A folding drone propeller has two blades on upright pins, and this cover holds the pins' upper ends. From its centre, the pins stand 22 mm out on either side, with 4.96 mm spigots that will be cut to end 0.2 mm below its top face, with a 0.3 mm chamfer; an M3 screw draws it down on each pin's shoulder, and two more M3 screws, 7.5 mm either side of centre on the same line, clamp it to posts level with the shoulders. Each spigot pushes outward with about 620 N at full speed, the blade roots below are 16 mm across, and 1,800 are needed a year for outdoor use.

Two loaded holes and two clearance holes in a flat piece point to sheet, so it is laser cut from 2.5 mm aluminium 5052-H32. The spigot bears on 2.0 mm of that thickness, so the bearing stress is 620 / (5 × 2.0) = 62 MPa.

The holes for the spigots are drilled and reamed to 5 mm in a jig after cutting. That leaves 0.04 mm of play, so the plate takes its share of each pin's load; a laser's edge would not hold that fit. The holes for the clamping screws are 3.4 mm and leave room for the pins to set the position.

The outline is 60 × 16 mm with round ends, which covers the blade roots and leaves 5.5 mm of metal outside each pin's hole. The edges are tumbled and the plate is anodised against weather.

CAD program (CadQuery, mm):

```python
"""Hub plate."""

import cadquery as cq

CLEAR = {2: 2.2, 2.5: 2.9, 3: 3.4, 4: 4.5}  # clearance holes
BLADE_BOLT_R = 22
HUB_W = 16
HUB_SCREW_R = 7.5
HUB_PLATE_T = 2.5
BLADE_SPIGOT_D = 5

plate = (
    cq.Workplane("XY")
    .slot2D(2 * BLADE_BOLT_R + HUB_W, HUB_W, 90)
    .extrude(HUB_PLATE_T)
    .faces(">Z")
    .workplane(origin=(0, 0, HUB_PLATE_T))
    .pushPoints([(0, s * HUB_SCREW_R) for s in (-1, 1)])
    .hole(CLEAR[3])
    .faces(">Z")
    .workplane(origin=(0, 0, HUB_PLATE_T))
    .pushPoints([(0, s * BLADE_BOLT_R) for s in (-1, 1)])
    .hole(BLADE_SPIGOT_D)
)

result = plate
```
